Please design the sprung contact between a round brass pin and a current bar. It carries 10 A and is plugged by hand, dry, in a cabinet.

Measure from the middle of the pin's seat. The seat is 3.58 mm in diameter and 5.2 mm long, between square shoulders of 3.9 mm. A barrel-shaped ridge, 4.22 mm across and 2.8 mm long, stands in its middle. The contact must stay on the seat without solder, keep its ends below the shoulders, and have room to lengthen when pressed.

The bar is 2 mm thick, with a chamfered 4.4 mm H8 hole centred on the seat. In the hole the contact must still clear the ridge by about 0.03 mm all round. Friction should hold the pin with 1.5 to 7.5 N per contact.

For fitting, it has to spring over a 4.4 mm sleeve. Each plug takes two, so we need 100,000 a year.

A cage of bowed leaves gives many contact points in little height. I use eight leaves between two end bands, 5 mm long overall, which leaves 0.2 mm of end play.

The crests are 4.64 mm across, so the hole presses each leaf in by 0.12 mm. The strip is 0.06 mm thick: in the hole its inner face lies at 4.28 mm and clears the ridge by 0.03 mm. The bands are 3.7 mm outside, below the shoulders.

Slots of 4 × 0.55 mm run past the 0.5 mm bends at the leaf roots, so these flex too. I estimate 1,110 MPa there, which calls for aged beryllium copper, and about 3.7 N of hold per cage. Both are to be tested.

One slot runs out through both bands as the seam. It lets the cage open over the sleeve and keeps all eight leaves whole. At 100,000 a year, press tools pay. Gold plating goes on last.

CAD program (CadQuery, mm):

```python
"""Lantern spring."""

from math import sqrt
import cadquery as cq

BAR_HOLE_D = 4.4  # H8, chamfered on both sides
CAGE_L = 5
BAND_D = 3.7  # a little sunk between the pin's shoulders
BAND_W = 0.7
LEAVES = 8
LEAF_TRAVEL = 0.12
CREST_D = BAR_HOLE_D + 2 * LEAF_TRAVEL
SLOT_W = 0.55
SLOT_L = 4  # runs on past the bends at the roots, so that these spring too
STRIP_T = 0.06
ROOT_R = 0.5  # the crease between band and leaf is a bend
SEAM_TURN = 180 / LEAVES  # from the rear, so that a leaf faces the front
BOW_L = CAGE_L - 2 * BAND_W
BOW_H = (CREST_D - BAND_D) / 2
BOW_R = BOW_L**2 / (8 * BOW_H) + BOW_H / 2
BEND_Z = sqrt((BOW_R + ROOT_R) ** 2 - (BOW_R + ROOT_R - BOW_H) ** 2)  # height of the bend's centre
SHAFT_D = 3.5


def cage_body(depth=0):
    """Band, bow and band, filled to the axis, at a depth under the strip's outer face."""
    band, end = BAND_D / 2 - depth, CAGE_L / 2
    # The bend meets the bow on the line between their centres
    share = (BOW_R - depth) / (BOW_R + ROOT_R)
    root_x = CREST_D / 2 - BOW_R + share * (BOW_R + ROOT_R - BOW_H)
    root_z = share * BEND_Z
    return (
        cq.Workplane("YZ")
        .moveTo(0, -end)
        .lineTo(band, -end)
        .lineTo(band, -BEND_Z)
        .tangentArcPoint((root_x, -root_z), relative=False)
        .threePointArc((band + BOW_H, 0), (root_x, root_z))
        .tangentArcPoint((band, BEND_Z), relative=False)
        .lineTo(band, end)
        .lineTo(0, end)
        .close()
        .revolve(360, (0, 0), (0, 1))
    )


spring = cage_body().cut(cage_body(STRIP_T))

slot = (
    cq.Workplane("XZ")
    .workplane(offset=SHAFT_D / 2)
    .slot2D(SLOT_L, SLOT_W, 90)
    .extrude(CREST_D - SHAFT_D)
)
for k in range(LEAVES):
    spring = spring.cut(slot.rotate((0, 0, 0), (0, 0, 1), SEAM_TURN + 360 / LEAVES * k))

# The seam is a rear slot, run out through the bands: made shut, it is held open by the seat, which the bands hug
seam = (
    cq.Workplane("XY")
    .box(SLOT_W, CREST_D, CAGE_L, centered=(True, False, True))
    .rotate((0, 0, 0), (0, 0, 1), SEAM_TURN)
)
spring = spring.cut(seam)

result = spring
```
